- Turns a servo's potentiometer with its output gear. Any slack here makes the horn hunt, so there must be none in either direction.
- Gear side: a slot in the gear's underside, 7.4 mm long, 4.2 mm wide and 1.4 mm deep, centred on the axis, corner radius 0.2 mm. In its floor, on the axis, a drilled hole 3.6 mm across and 0.6 mm deep to the start of its point gives the shaft's tip room.
- Shaft side: a 3 mm shaft on the same axis with two flats 2.0 mm apart. The flats start 0.4 mm below the slot's mouth and end 1.6 mm above it.
- A bearing ring that stands still lies 0.2 mm below the mouth.
- Assembly: it goes into the gear first, then gear and coupling are lowered blind onto the shaft.
- Load: only the potentiometer's friction, over 95° each way.
- Greased surroundings; 30,000 a year.

A rigid key would need clearance on both sides to go together, and clearance is what the brief forbids. So this is a spring: a U-shaped clip in acetal, which flexes well and tolerates grease.

Its two jaws are 0.8 mm thick and 1.8 mm apart, and the 2.0 mm flats push each one out by 0.1 mm. Feet at the jaws' ends, 4.2 mm across, bear on the slot's walls, so each jaw bends like a small beam between them. Over the 5.6 mm between the feet that strains it by 6 x 0.8 x 0.1 / 5.6² = 1.5%, which acetal bears. Between the feet the jaws stand 0.4 mm back from the walls, which leaves room to bow.

One end is open and the other closed by a 0.8 mm bridge, where the mould is gated. Chamfers of 0.3 mm lead the feet into the slot and the shaft between the jaws. The thickness of 1.4 mm fills the slot and stays clear of the bearing ring.

CAD program (build123d, mm):

```python
"""Coupling. A spring clip without play: the shaft's flats bow its two jaws out, and their feet bear on the slot's walls."""

from build123d import *

INSIDE_R = 0.4
LIP_LEAD = 0.3
EDGE = 0.1
KEY_W = 4.2
KEY_T = 1.4
TIP_ROOM_D = 3.6
COUPLING_L, JAW_T, JAW_FOOT_L, JAW_GRIP = 7.0, 0.8, 0.7, 0.1  # each jaw is sprung out by JAW_GRIP
POT_FLATS = 2.0
CUT = Mode.SUBTRACT


def edges_at(part, z):
    return part.edges().filter_by_position(Axis.Z, z - 0.001, z + 0.001).filter_by(lambda e: e.bounding_box().size.Z < 0.001)


gap = POT_FLATS - 2 * JAW_GRIP
with BuildPart() as coupling:
    with BuildSketch():
        Rectangle(COUPLING_L, gap + 2 * JAW_T)
        with GridLocations(COUPLING_L - JAW_FOOT_L, 0, 2, 1):
            Rectangle(JAW_FOOT_L, KEY_W)
        with Locations((JAW_T - COUPLING_L / 2, 0)):
            RectangleRounded(COUPLING_L, gap, INSIDE_R, align=(Align.MIN, Align.CENTER), mode=CUT)
    extrude(amount=KEY_T)
    # lead-ins for the slot and for the shaft
    chamfer(edges_at(coupling, KEY_T).filter_by(lambda e: abs(e.center().Y) > KEY_W / 2 - EDGE), LIP_LEAD)
    with BuildSketch(Plane.YZ):
        Trapezoid(gap + 2 * LIP_LEAD, LIP_LEAD, 45, align=(Align.CENTER, Align.MIN))
    extrude(amount=TIP_ROOM_D / 2, both=True, mode=CUT)

result = coupling.part
```
